Desks must not be scratched by our clamp. Please design the soft layer between its steel pad and the desk's underside.

The pad is round, 39 mm across, and flat only from 28 mm diameter outwards; inside that it is hollow. On its axis, 2.1 mm below the flat face, is the head of the clamp's screw. The head is 7.5 mm across and is formed by a tool from above once your part is already in place. The clamp's back is 22 mm from the axis.

The pad presses with 1.1 kN and should not slide. Hands and cleaning cloths may leave some grease. One per clamp, 1,000 a year.

A flat rubber ring is enough, cut from strip on a steel-rule die and glued to the pad. NBR stands up to greasy hands and grips the desk.

The outside is 40 mm, so the rubber overlaps the steel edge by 0.5 mm all round and the edge can't touch the desk. It still leaves 2 mm to the clamp's back.

The middle hole is 16 mm. That gives the forming tool about 4 mm round the 7.5 mm screw head, and the rubber still reaches well inside the pad's flat.

At full thrust the flat presses with 1,100 / 579 mm² = 1.9 MPa. The 2 mm thickness cushions that and takes little from the clamp's opening.

The part in FreeCAD (millimetres):

```python
"""Pad facing."""

import FreeCAD as App
import Part
from FreeCAD import Vector

FACING_D, FACING_T = 40, 2
FACING_HOLE_D = 16  # over the pad's hollow, the way to the screw's tip

facing = Part.makeCylinder(FACING_D / 2, FACING_T)
hole = Part.makeCylinder(FACING_HOLE_D / 2, FACING_T + 2, Vector(0, 0, -1))
facing = facing.cut(hole)

result = facing
Part.show(result)
```
